The roll control on an aircraft's right wing is a hinged flap that continues the wing's section. Datum: x aft from the root's leading edge, y right, z up from the flat underside.

- Between rib faces at y 479 and 821.
- Hinge line: x 146.9, z 6.6 at y 480 to x 131.4, z 4.5 at y 820. Steel pins, 2 mm thick, reach 8 mm in from each end and turn with the flap.
- Wing thickness at the hinge: 13.2 mm inside, 8.9 outside. Trailing edge: x 195 to 162.7, 1.3 thick.
- A wall ahead: x 138.8 inside to 125.4 outside.
- Rod fork, slot 1.6 mm, pin 1.55 mm: 14 mm below the hinge line, 16 mm from the inner end.
- Movement ±20°; moment 0.06 N m.
- The sun warms it by 50 K; the ribs stay put.
- Three a year.

Hinge seats, horn and a tapering aerofoil in one light piece call for powder printing in PA12. The walls are 0.8 mm and the inside is hollow, open at both ends so that the powder falls out.

Nylon grows about 0.1 mm per metre and kelvin: 339 mm in 50 K gains 1.7 mm. I leave 1.4 mm at each end, 2.8 in all.

The front is round about the hinge line, so its 1.5 mm gap to the wall ahead stays the same through ±20°. Both ends are solid round the hinge for 13 mm, and the pins are glued into 2.1 mm bores there.

The horn is 1.5 mm thick to suit the fork. It carries 0.06 N m / 14 mm = 4.3 N and stands on a 4 mm solid rib that spreads this into the thin walls.

The model, in CadQuery:

```python
"""Right aileron."""

import math
import cadquery as cq

PLY = 3
BOND = 0.1  # glue line
PRINT_WALL = 0.8
RUN = 0.2  # play of a pin in a printed or laser-cut hole
HALF_SPAN = 900
KINK = 375  # where the centre wing ends
ROOT_CHORD = 205
TIP_CHORD = 105
WING_THICK = 0.123  # of the chord; flat-bottomed, much like Clark Y
CHORD_SLOPE = 0.034  # of the chord line against the flat underside
FLAT_FROM = 0.3  # of the chord
WING_EDGE = 0.65  # half the trailing edge's thickness
INNER_RIB, OUTER_RIB = 479, 824
AILERON_GAP = 1.4  # at each end; the black nylon grows in the sun, and the carbon spar does not
AILERON_FROM, AILERON_TO = INNER_RIB + AILERON_GAP, OUTER_RIB - PLY - AILERON_GAP
AILERON_HINGE = 0.74  # of the chord
AILERON_HORN_AT = 16
CLEVIS_PIN_D = 1.55
HORN_T = 1.5
ARM_HOLES = (7, 10.5, 14)


def block(x, y, z):
    """A box between pairs of limits."""
    return cq.Workplane().box(x[1] - x[0], y[1] - y[0], z[1] - z[0], centered=False).translate((x[0], y[0], z[0]))


def about(middle, size):
    return middle - size / 2, middle + size / 2


def between(a, b, t):
    return a + (b - a) * t


def foil(s, nose, chord, thick, edge, inset=0):
    """A point (x, height) on an aerofoil; s runs from -1 (trailing edge, below) over 0 (nose) to 1 (trailing edge, above)."""

    def outside(s):
        u, x = abs(s), s * s
        half = 5 * thick * chord * (0.2969 * u - 0.126 * x - 0.3516 * x**2 + 0.2843 * x**3 - 0.1036 * x**4) + edge * x  # NACA thickness
        under = (edge + CHORD_SLOPE * chord) * max(1 - u / math.sqrt(FLAT_FROM), 0) ** 2.5
        return cq.Vector(nose + chord * x, under + 2 * half * (s > 0))

    way = (outside(s + 1e-4) - outside(s - 1e-4)).normalized()
    point = outside(s) + cq.Vector(way.y, -way.x) * inset
    return point.x, point.y


def panel(y, s, inset=0):
    chord = between(ROOT_CHORD, TIP_CHORD, (y - KINK) / (HALF_SPAN - KINK))
    x, z = foil(s, (ROOT_CHORD - chord) / 2, chord, WING_THICK, WING_EDGE, inset)
    return cq.Vector(x, y, z)


def s_at(station, x):
    nose, end = panel(station, 0).x, panel(station, 1).x
    return math.sqrt((x - nose) / (end - nose))


def contour(station, s0, s1, inset=0, steps=5):
    points = [panel(station, between(s0, s1, k / steps), inset) for k in range(steps + 1)]
    return cq.Edge.makeSpline(points, parameters=[float(k) for k in range(steps + 1)])


def hinge_point(station, x):
    """The middle of the section at x, and half its thickness there."""
    s = s_at(station, x)
    above, below = panel(station, s), panel(station, -s)
    return (above + below) * 0.5, (above - below).Length / 2


def aileron_hinge_x(y):
    return between(panel(y, 0).x, panel(y, 1).x, AILERON_HINGE)


def flap_body(stations, inset=0, end=1):
    """A control surface, with a round nose about its hinge line."""
    sections = []
    for station in stations:
        x = aileron_hinge_x(station)
        s, (middle, radius) = s_at(station, x), hinge_point(station, x)
        above, below = contour(station, s, end, inset), contour(station, -end, -s, inset)
        nose = cq.Edge.makeThreePointArc(below.endPoint(), middle - cq.Vector(radius - inset, 0, 0), above.startPoint())
        tail = cq.Edge.makeLine(above.endPoint(), below.startPoint())
        sections.append(cq.Wire.assembleEdges([nose, above, tail, below]))
    return cq.Workplane(obj=cq.Solid.makeLoft(sections, True))


def hollow_flap(stations, end, solid):
    """Open at both ends; solid lists the blocks that stay full for the pins and the horn."""
    room = flap_body((stations[0] - 1, stations[1] + 1), PRINT_WALL, end)
    for limits in solid:
        room = room.cut(block(*limits))
    return flap_body(stations).cut(room)


def aileron_hinge():
    """z along the hinge line from the aileron's inner end, x aft, y down."""
    a, b = (hinge_point(y, aileron_hinge_x(y))[0] for y in (AILERON_FROM, AILERON_TO))
    return cq.Plane(origin=a, xDir=(b - a).cross(cq.Vector(0, 0, 1)), normal=b - a)


AILERON_AXIS = aileron_hinge()
AILERON_LENGTH = (AILERON_TO - AILERON_FROM) / AILERON_AXIS.zDir.y
AILERON_PIN_IN = 8


def make_right_aileron():
    x0, x1, horn_y = aileron_hinge_x(AILERON_FROM), aileron_hinge_x(AILERON_TO), AILERON_FROM + AILERON_HORN_AT
    solid = [((100, x0 + 3), about(AILERON_FROM, 26), (-5, 30)), ((100, x1 + 3), about(AILERON_TO, 26), (-5, 30)), ((100, x0 + 18), about(horn_y + 0.3, 4), (-5, 30))]
    horn = (
        cq.Workplane(AILERON_AXIS)
        .workplane(offset=AILERON_HORN_AT - HORN_T / 2)
        .polyline([(-0.5, 3), (16, 3), (16, 5.5), (2, ARM_HOLES[2] + 1.5), (-2.5, ARM_HOLES[2])])
        .close()
        .extrude(HORN_T)
        .moveTo(0, ARM_HOLES[2])
        .circle(2.6)
        .extrude(HORN_T)
        .moveTo(0, ARM_HOLES[2])
        .circle((CLEVIS_PIN_D + RUN) / 2)
        .cutBlind(HORN_T)
    )
    aileron = hollow_flap((AILERON_FROM, AILERON_TO), 0.985, solid).union(horn)
    for start, way in ((-1, 1), (AILERON_LENGTH + 1, -1)):
        pin = cq.Workplane(AILERON_AXIS).workplane(offset=start).circle((2 + BOND) / 2).extrude(way * (AILERON_PIN_IN + 1))
        aileron = aileron.cut(pin)
    return aileron


result = make_right_aileron()
```
